Last link of a robot arm, from the wrist's output to the tool. Datum: the wrist-side face, heights negative toward the tool.

- Wrist output: a 71 mm disc, 3 mm thick, that must sink flush into the face. It is held by ten M3 screws on a 61 mm circle, every 30° except 0° and 180°, with a 4 mm dowel at 0°. Peak torque 35 Nm. Under the disc, eight M3 screw heads, 5.5 mm across on a 44 mm circle, reach down to −6, and the wires' outlet in the middle to −6.5.
- Tool side: ISO 9409-1-50-4-M6, that is four M6 on a 50 mm circle, a 63 mm register, a 31.5 mm recess and a 6 mm pin hole. 3 kg hangs here.
- Inside: a 48 mm circuit board on three M2.5 screws (39 mm circle) and 3 mm spacers, with wires from the wrist.
- At 90° and 270°: a push button and a socket, M10 × 1, 11 mm long behind a 12 mm collar.
- Room: 80 mm across, 45 mm long.
- Splashes and hand contact. 600 a year.

One piece of 6061-T6 serves as link, electronics box and tool flange. That avoids extra joints that could slip or leak. It is nearly all round, so it is turned from bar, then milled and anodised for hand contact.

The body is 75 mm across and 39 mm long. From the wrist side a 52 mm bore goes down to −26: wide enough for the board and for the wrist's screw heads (49.5 mm over all), and narrow enough to leave 3 mm of metal inside the M3 threads. The remaining floor is 13 mm thick around the 31.5 mm recess, so the M6 threads are 8.5 mm deep and stay blind, which keeps splashes out.

Button and socket screw into the side walls at −20, each on a 12.5 mm spot face that gives its collar a flat seat.

There are also a flat at 180°, two notches in the flange's rim below it, and four M2.5 threads round the side.

The model, in CadQuery:

```python
"""Tool end."""

import math
import cadquery as cq

FLANGE_REACH = 89
DOWEL_HOLE_UNDER = 0.02
LEAD_IN = 0.4
PITCHES = {2: 0.4, 2.5: 0.45, 3: 0.5, 4: 0.7, 5: 0.8, 6: 1, 8: 1.25, 10: 1.5}
PORT_SCREWS = [a for a in range(30, 360, 30) if a != 180]
WASHER = 0.5
PIN_SUNK = 0.3
POST = 2.5
CENTRE = 50
RECESS, SPIGOT, PORT_BORE, PORT_CIRCLE, PORT_SCREW, PIN = 3, 71, 52, 61, (3, 8), (4, 8)
PIN_DEPTH = PIN[1] - RECESS + PIN_SUNK
PIN_HOLE = PIN[0] - DOWEL_HOLE_UNDER
TOOL_BODY, TOOL_BODY_HEIGHT, TOOL_HEIGHT = 75, 33, FLANGE_REACH - CENTRE
ISO_FLANGE, ISO_CIRCLE, ISO_RECESS, ISO_RECESS_DEPTH, ISO_PIN, ISO_PIN_DEPTH, ISO_THREAD = 63, 50, 31.5, 6.5, 6, 6, 8.5
ISO_SCREWS, TOOL_FLAT, BUTTON_SIDE, SOCKET_SIDE = (45, 135, 225, 315), 34.3, 90, 270
FLAT_TOP, FLAT_FOOT, PANEL_DROP, SIDE_HOLE_DROP = 12.5, 30.5, 20, 21.5
MARKS, MARK_WIDTH, MARK_DEPTH, MARK_LENGTH = (155, 205), 2, 1.5, 5  # two notches in the flange's rim, under the flat
PANEL_THREAD = 10
PANEL_SEAT = 36.5
PANEL_SPOT = 12.5
TOOL_FLOOR = 26
TOOL_POST_CIRCLE = 39
TOOL_POSTS = (0, 120, 240)
SMALL_THREAD = 5
TOOL_POST_THREAD = 6.5
OVERRUN = 1  # each hole's cutter starts this far above the face


def around(tool, circle, angles, z=0):
    placed = tool.translate((circle / 2, 0, z)).val()
    return cq.Workplane().newObject([placed.rotate(cq.Vector(0, 0, 0), cq.Vector(0, 0, 1), a) for a in angles])


def outward(tool):
    """Turns a cutter from Z to X, to enter a cylinder from its side."""
    return tool.rotate((0, 0, 0), (0, 1, 0), 90)


def flipped(tool):
    return tool.rotate((0, 0, 0), (1, 0, 0), 180)


def turned(profile):
    """Corners (diameter, z) of a turned profile."""
    return cq.Workplane("XZ").polyline([(d / 2, z) for d, z in profile]).close().revolve(360, (0, 0, 0), (0, 1, 0))


def tap_drill(d):
    return round(d - PITCHES[d] + 0.001, 2 if d < 3 else 1)


def point(d):
    return d / 2 / math.tan(math.radians(59))


def stepped_hole(d, depth, drill, drilled):
    return turned([(0, OVERRUN), (d, OVERRUN), (d, -depth), (drill, -depth), (drill, -drilled), (0, -drilled - point(drill))])


def tapped(d, depth):
    return stepped_hole(d, depth, tap_drill(d), depth + 2 * PITCHES[d])


def reamed(d, depth):
    return stepped_hole(d, depth, d - 0.2, depth + 0.6)


def dowel_hole():
    """Flat at the bottom for the sake of the arm's housings, which share this hole and have a gear behind it; this part has none."""
    d, drill, depth = PIN_HOLE, PIN[0] - 0.2, PIN_DEPTH
    return turned([(0, OVERRUN), (d, OVERRUN), (d, -depth), (drill, -depth), (drill, -depth - 0.6), (0, -depth - 0.6)])


def thread_depth(d, engaged):
    return engaged + 2 * PITCHES[d]


port_hole = tapped(PORT_SCREW[0], thread_depth(PORT_SCREW[0], PORT_SCREW[1] - RECESS - WASHER))
tool_hole, pin_hole, small_hole = tapped(6, ISO_THREAD), reamed(ISO_PIN, ISO_PIN_DEPTH), tapped(POST, SMALL_THREAD)
post_hole = tapped(POST, TOOL_POST_THREAD)
spot_depth = TOOL_BODY / 2 - PANEL_SEAT
panel_hole = turned([(0, OVERRUN), (PANEL_SPOT, OVERRUN), (PANEL_SPOT, -spot_depth), (PANEL_THREAD, -spot_depth), (PANEL_THREAD, -14), (0, -14)])

end = turned([
    (0, ISO_RECESS_DEPTH - TOOL_HEIGHT),
    (ISO_RECESS, ISO_RECESS_DEPTH - TOOL_HEIGHT),
    (ISO_RECESS, LEAD_IN - TOOL_HEIGHT),
    (ISO_RECESS + 2 * LEAD_IN, -TOOL_HEIGHT),
    (ISO_FLANGE - 2 * LEAD_IN, -TOOL_HEIGHT),
    (ISO_FLANGE, LEAD_IN - TOOL_HEIGHT),
    (ISO_FLANGE, -TOOL_BODY_HEIGHT),
    (TOOL_BODY - 2, -TOOL_BODY_HEIGHT),
    (TOOL_BODY, 1 - TOOL_BODY_HEIGHT),
    (TOOL_BODY, 0),
    (SPIGOT + 2 * LEAD_IN, 0),
    (SPIGOT, -LEAD_IN),
    (SPIGOT, -RECESS),
    (PORT_BORE, -RECESS),
    (PORT_BORE, -TOOL_FLOOR),
    (0, -TOOL_FLOOR),
])

# ten threads and the pin hole of the port
end = end.cut(around(port_hole, PORT_CIRCLE, PORT_SCREWS, -RECESS))
end = end.cut(around(dowel_hole(), PORT_CIRCLE, [0], -RECESS))

flat = cq.Workplane("XY").box(5, TOOL_BODY, FLAT_FOOT - FLAT_TOP)
end = end.cut(flat.translate((-TOOL_FLAT - 2.5, 0, -(FLAT_TOP + FLAT_FOOT) / 2)))

mark = cq.Workplane("XY").slot2D(2 * MARK_DEPTH, MARK_WIDTH).extrude(MARK_LENGTH)
end = end.cut(around(mark, ISO_FLANGE, MARKS, -TOOL_HEIGHT))

end = end.cut(around(outward(panel_hole), TOOL_BODY, (BUTTON_SIDE, SOCKET_SIDE), -PANEL_DROP))
end = end.cut(around(outward(small_hole), TOOL_BODY, ISO_SCREWS, -SIDE_HOLE_DROP))
end = end.cut(around(post_hole, TOOL_POST_CIRCLE, TOOL_POSTS, -TOOL_FLOOR))
end = end.cut(around(flipped(tool_hole), ISO_CIRCLE, ISO_SCREWS, -TOOL_HEIGHT))
end = end.cut(around(flipped(pin_hole), ISO_CIRCLE, [180], -TOOL_HEIGHT))

result = end
```
